Background: a robot's side-shifting bar carries a profile rail above and below, with sliding blocks on each. If a rope or the drive fails, no block may run off the end of its rail.

Datum: the rail's centreline and the flat that it is bolted to.
- The rail is 42 wide and 15 high. Beyond its end the flat goes on for 15 mm, reaching 32 to one side and 39 to the other.
- That flat has two M5 threads, 12 either side of the centreline and 8 past the rail's end.
- A block is 62 wide, straddles the rail, and starts 4 above the flat.
- The drive can press a block against the end with 2 kN.
- The stops must come off, so that blocks can be changed.
- Outdoors, wet.
- 48 a year.

A block can be caught only by the two legs that hang beside the rail, from 21 to 31 mm off the centreline. A bar across the rail's end, 56 long and 12.7 high, stands 7 mm in front of each leg and overlaps it by 8.7 mm in height. It still leaves 4 mm to the nearer edge of the flat.

It is 14 wide, which starts 1 mm past the rail and ends with the flat. Two 5.5 mm holes sit in the middle of that width.

At 2 kN each M5 screw takes 1 kN across it, about 70 MPa. The push lands some 8 mm above the flat and tries to tip the stop over its outer edge, 7 mm behind the screws. That adds about 1.2 kN of pull to each.

I laser-cut it from 12.7 mm 304 plate and drill the holes, which are too small for clean laser cutting at this thickness.

CAD program (CadQuery, mm):

```python
"""Rail stop."""

import cadquery as cq

SIDES = (1, -1)

T_PAD = 12.7
CLEAR = {3: 3.4, 4: 4.5, 5: 5.5, 6: 6.6, 8: 9, 10: 11, 12: 13.5}
RAIL_STOP, RAIL_STOP_SCREWS = (14, 56), [(0, side * 12) for side in SIDES]  # keeps the blocks on the rail if a rope or the drive fails

result = (
    cq.Workplane("XY")
    .rect(*RAIL_STOP)
    .extrude(T_PAD)
    .edges("|Z")
    .fillet(2)
    .faces(">Z")
    .workplane(origin=(0, 0, T_PAD))
    .pushPoints(RAIL_STOP_SCREWS)
    .hole(CLEAR[5])
)
```
